A magnetic switch in a plastic case lies against the flat side of an air actuator and reports a piston's position. We need a holder that lets a fitter slide the switch lengthwise to set it, and then grips it firmly with a single screw, without crushing the case.

The switch is 25 mm long and 3.5 mm high, and stands 4 mm off the actuator's side. Measured down from its centre line, an M2.5 thread, 5 mm deep, is at 8.5 mm, and the flat side ends at 14.5 mm. A steel plate, 6 × 14 × 0.8 mm, lies on the holder's outside under the screw's head. It reaches from 2.5 mm above the centre line to 11.5 mm below. The head is 2.1 mm high, and a wall stands 9 mm from the actuator's side.

The holder must not disturb the magnet's field. Each actuator has two, so 600 are needed a year.

The holder works as a small lever. Its foot stands on the actuator, its other end on the switch, and the screw pulls between them. It is milled from acetal, which is not magnetic and is gentle on the plastic case.

- **Slot, 3.6 mm high and 3.96 deep:** the switch is 4 mm thick and stands 0.04 mm proud, so it is gripped. Once the screw is loose it slides.
- **Heel, 2 mm high, at the lower end:** the rest of the inner face is cut back by 0.3 mm, so only heel and switch touch. The heel's middle is 3.5 mm from the screw and the switch 8.5 mm, so the switch gets 3.5 / 12, or 29%, of the screw's force.
- **Body, 7.5 × 5 × 16 mm:** it ends 13 mm below the centre line, still on the flat. With plate and screw head it stands 7.9 mm out, of 9. Only 1.04 mm of acetal covers the slot, and the steel plate backs it there.

The model, in FreeCAD:

```python
"""Switch holder."""

import FreeCAD as App
import Part
from FreeCAD import Vector

FRONT = Vector(0, -1, 0)
CLEAR = {2.5: 2.9, 3: 3.4, 4: 4.5, 5: 5.5}
HOLDER = (7.5, 5, 16)
HOLDER_DROP = 8.5
HOLDER_HEEL, HOLDER_RELIEF, HOLDER_TOP, HOLDER_SLOT = 2, 0.3, 3, (3.6, 3.96)


def block(xs, ys, zs):
    return Part.makeBox(xs[1] - xs[0], ys[1] - ys[0], zs[1] - zs[0], Vector(xs[0], ys[0], zs[0]))


def about(size):
    return -size / 2, size / 2


width, thick, height = HOLDER
holder = block(about(width), (-thick, 0), (HOLDER_TOP - height, HOLDER_TOP))
slot = block(about(width), (-HOLDER_SLOT[1], 0), about(HOLDER_SLOT[0]))
relief = block(about(width), (-HOLDER_RELIEF, 0), (HOLDER_TOP - height + HOLDER_HEEL, HOLDER_TOP))  # it bears on its heel and on the switch
bore = Part.makeCylinder(CLEAR[2.5] / 2, thick, Vector(0, 0, -HOLDER_DROP), FRONT)

result = holder.cut(slot).cut(relief).cut(bore).removeSplitter()
Part.show(result)
```
